In a peristaltic pump head, this shaft turns two roller discs at up to 100 rpm with 0.33 N m, while the squeezed tube loads it sideways with 60 N midway between its bearings. Measured along the axis from the tube's plane, the discs are 3 mm thick with 17.00 mm bores and have their inner faces at 7 mm either side, and 15 × 24 × 5 bearings lie from 13.5 to 18.5 mm either side; the 10 mm rollers circle at a radius of 17 mm. At the rear, the shaft must slip into and out of a motor coupling with a slot 5.2 mm wide, 21 to 31 mm from the plane; ethanol and water reach the shaft, and 2,000 are needed a year.

Discs and bearings must run true to one another, so all seats are turned in one chucking from stainless 303 bar and then ground.

A 19.5 mm collar spaces the discs 14 mm apart and clears the rollers by 17 - 5 - 9.75 = 2.25 mm. The disc seats measure 17.03 mm, a 0.03 mm press fit. Outside them the shaft drops to 16.6 mm, which lets the discs pass and gives each bearing's inner ring a shoulder, and then to 15.005 mm for the bearings.

The rear end is milled to a tang 5 mm thick, 0.2 mm under the slot. Chamfers of 1 mm help it find the way in, and its tip stops 1 mm short of the slot's floor.

Bending is no issue: 60 N over a 32 mm span gives 480 N mm, or 480 / 331 = 1.45 MPa in a 15 mm section.

The part in build123d (millimetres):

```python
"""Rotor shaft."""

from build123d import *

CUT = Mode.SUBTRACT
SIDES = (-1, 1)
SHAFT_D = 15
SHOULDER = 13.5
SHAFT_END = 19
JOURNAL = SHAFT_D + 0.005  # middle of k5
SEAT_D, COLLAR_D, TANG, TANG_Z, LEAD_IN = 17, 19.5, 5, (-30, -20), 1
DISC_T = 3
DISC_IN = 7
PRESS = 0.03


def turned(points):
    """A round piece from its outline of (diameter, z)."""
    with BuildPart() as piece:
        with BuildSketch(Plane.XZ):
            Polygon(*[(d / 2, z) for d, z in points], align=None)
        revolve(axis=Axis.Z)
    return piece.part


def round_corners(sketch, corners):
    """Rounds the corners (x, y, radius) of the sketch that is being drawn."""
    for x, y, radius in corners:
        fillet(sketch.vertices().sort_by_distance((x, y, 0))[0], radius)


def outline(points):
    """A face through points (x, y), or (x, y, corner radius)."""
    with BuildSketch() as sketch:
        Polygon(*[p[:2] for p in points], align=None)
        round_corners(sketch, [p for p in points if len(p) == 3])
    face = sketch.face()
    return face if face.normal_at().Z > 0 else -face


def shaft_outline(end, stock=0):
    """Half of the rotor shaft, from its collar to the end that lies so far out; stock is left on the seats for grinding."""
    seat, journal = SEAT_D + PRESS + stock, JOURNAL + stock
    return [(COLLAR_D, DISC_IN), (seat, DISC_IN), (seat, DISC_IN + DISC_T), (SEAT_D - 0.4, DISC_IN + DISC_T + 0.75), (SEAT_D - 0.4, SHOULDER), (journal, SHOULDER), (journal, end - 0.5 - stock / 2), (SHAFT_D - 1, end), (0, end)]


with BuildPart() as shaft:
    add(turned([(d, -z) for d, z in shaft_outline(-TANG_Z[0])[::-1]] + shaft_outline(SHAFT_END)))
    (tip, root), half = TANG_Z, TANG / 2
    for s in SIDES:
        flat = [(half, root), (half, tip + LEAD_IN), (half - LEAD_IN, tip), (SHAFT_D, tip), (SHAFT_D, root)]
        extrude(Plane.YZ * outline([(s * y, z) for y, z in flat]), amount=SHAFT_D, both=True, mode=CUT)

result = shaft.part
```
